Three of these cranks carry a shaker's platform round a circle of 3 mm diameter, at up to 1,200 rpm. Heights in mm from the top of the upper main bearing.

- Main bearings: two, 12 bore, 8 wide, 3 apart, from 0 down to -19; inner rings 17.1 outside. They are pressed on, and the crank must not lift out.
- Pulley: 16 bore, underside at 5, with an M4 set screw at 9.5. Its counterweight must stand opposite the throw.
- Platform bearing: 10 bore, 8 wide, inner ring 15.1 outside, from 20 to 28. It slips on by hand and is clamped by an M4 screw and a 12 mm washer.
- Load on the platform bearing: 70 N sideways, turning with the crank, and up to 80 N along the axis. The belt pulls the pulley with 27 N at 17.
- All throws must be equal, or the platform binds.
- 9,000 a year.

The throw is 1.5 mm, half the circle's diameter. It is small enough for the whole crank to be turned from one bar on two axes.

The journal is 12 mm k5, with a circlip groove below the bearings and a 17 mm collar above them. The pulley's seat is just under 16 mm, with a flat 1 mm deep on the side away from the post. The set screw on this flat puts the counterweight opposite the throw.

A 12.5 mm step supports the platform bearing's inner ring. The post is h6, since the load turns with it and a slip fit will not creep. It is 7.7 mm long, so the washer clamps the 8 mm ring and not the post.

Bending is worst at the 11.5 mm relief under the collar: (70 N × 25 mm + 27 N × 18 mm) / 149 mm³ = 15 N/mm², far below what 42CrMo4 bears. Both bearing seats are ground, with reliefs for the wheel.

The part in CadQuery (millimetres):

```python
"""Eccentric. z = 0 is the shoulder that stands on the upper bearing; the post is thrown toward +x."""

import cadquery as cq

THROW = 1.5
M4_CORE = 3.3
THREAD_L = 10
DRILLED_L = 13
MAIN_BEARING, POST_BEARING = (12, 17.1, 28, 8), (10, 15.1, 26, 8)  # 6001-2Z C3 and 6000-2RS C3: bore, inner ring, outside, width
JOURNAL_D = MAIN_BEARING[0] + 0.005
POST_D = POST_BEARING[0] - 0.005
SPACER_H = 3
BEARING_STACK = 2 * MAIN_BEARING[3] + SPACER_H
SHAFT_GROOVE = (11.5, 1.1)
JOURNAL_L, COLLAR_D, COLLAR_L, SEAT_D, SEAT_L, STEP_D, STEP_L, POST_L = BEARING_STACK + 2.5, 17, 5, 16, 12.5, 12.5, 2.5, 7.7
SEAT_PLAY, FLAT_DEPTH, FLAT_L, CHAMFER, POST_RELIEF = 0.02, 1, 8, 0.4, 9.5
SET_SCREW_Y = 4.5


def blind_m4(workplane):
    """Cuts a blind M4 thread, and the tap drill's hole below it."""
    return workplane.cboreHole(M4_CORE, 4, THREAD_L, DRILLED_L)


step_z = COLLAR_L + SEAT_L
post_z, groove_w = step_z + STEP_L, SHAFT_GROOVE[1]
throw_plane = cq.Workplane("XY", origin=(THROW, 0, step_z))
shaft = (
    cq.Workplane("XY")
    .circle(JOURNAL_D / 2)
    .extrude(-JOURNAL_L)
    .union(cq.Workplane("XY").circle(COLLAR_D / 2).extrude(COLLAR_L))
    .union(cq.Workplane("XY").circle((SEAT_D - SEAT_PLAY) / 2).extrude(step_z))
    .union(throw_plane.circle(STEP_D / 2).extrude(STEP_L))
    .union(throw_plane.circle(POST_D / 2).extrude(STEP_L + POST_L))
    .faces("<Z or >Z")
    .edges()
    .chamfer(CHAMFER)
)

# the circlip's groove, and two reliefs for the grinding wheel
for x, z, d in ((0, -BEARING_STACK - groove_w, SHAFT_GROOVE[0]), (0, -groove_w, SHAFT_GROOVE[0]), (THROW, post_z, POST_RELIEF)):
    shaft = shaft.cut(cq.Workplane("XY", origin=(x, 0, z)).circle(d).circle(d / 2).extrude(groove_w))

# flat for the set screw; it puts the weight opposite the post
shaft = shaft.cut(
    cq.Workplane("XY", origin=(-SEAT_D / 2, 0, COLLAR_L + SET_SCREW_Y)).box(2 * FLAT_DEPTH, SEAT_D, FLAT_L)
)

result = blind_m4(shaft.faces(">Z").workplane(origin=(THROW, 0, post_z + POST_L)))
```
